- The lower face of a scanner's viewing slot in a robot's end cover. It ties the cover's outer wall to the slot's back wall.
- Datum: robot centre; the cover's end faces -y.
- Outer wall: 2 mm aluminium sheet, inner faces at x ±298 and y -398, joined by 45° faces from (±264.2, -398) to (±298, -364.2), inner bend radius 2. It runs back to y -210.5; the slot stops at y -222.
- Back wall: 2 mm aluminium, front face through (±297, -222), (±264, -298), (±199, -363). The cover carries it from x -297 to 196.5 only. The rest, round the +x corner, is a fixed piece that stays on the robot when the cover comes off.
- Chassis plates stand behind y -346.
- The cover slides on along y, and the fixed wall piece passes 1 mm above this face.
- Knocks and hand pressure only; indoors.
- Quantity: 400 a year.

Both neighbours are thin aluminium and the joint is permanent, so this is 2 mm 5052 sheet, laser cut, welded in and powder coated. It stays flat, with no flange or screw head, because a wall piece passes only 1 mm above it.

The outer edge follows the wall's inner faces. Its four front corners are cut back 1.2 mm, so they clear the 2 mm bend radius and the sheet seats against the flats.

The inner edge runs about 7 mm behind the back wall. That leaves a ledge for the weld on the hidden side, and still 8 mm to the chassis plates at the front. Beyond x 196.5 the wall is the fixed piece, so nothing is welded to the ledge there and its top stays free of beads. At the sides the sheet runs to y -214, 8 mm past the slot's end, so no hole is left there.

The model, in build123d:

```python
"""Slot floor."""

from functools import cache
from build123d import *

WIDTH, LENGTH, CORNER = 600, 800, 35
SKIN = 2
SLOT_END = 222
LINER = [(297, 222), (264, 298), (199, 363)]


def edged(corners):
    """An outline's corners; one with a third number is chamfered by so much."""
    points = []
    for k, corner in enumerate(corners):
        here = Vector(*corner[:2])
        if len(corner) == 2:
            points.append(corner)
            continue
        for other in (corners[k - 1], corners[(k + 1) % len(corners)]):
            points.append(tuple(here + (Vector(*other[:2]) - here).normalized() * corner[2])[:2])
    return points


def outline(corners, plane=Plane.XY):
    with BuildSketch(plane) as sketch:
        with BuildLine():
            Polyline(*edged(corners), close=True)
        make_face()
    return sketch.sketch


X, Y = WIDTH / 2, LENGTH / 2


def slot_plate_outline():
    x, y, c = X - SKIN, Y - SKIN, CORNER - 0.6 * SKIN
    half = [(x - c, -y, 1.2), (x, c - y, 1.2), (x, 8 - SLOT_END), (x - 8, 8 - SLOT_END), (LINER[1][0] - 8, 5 - LINER[1][1]),
            (LINER[2][0] - 5, 9 - LINER[2][1])]
    return outline(half + [(-p[0], *p[1:]) for p in reversed(half)])


@cache
def make_slot_floor():
    with BuildPart() as part:
        extrude(slot_plate_outline(), SKIN, dir=(0, 0, 1))
    return part.part


result = make_slot_floor()
```
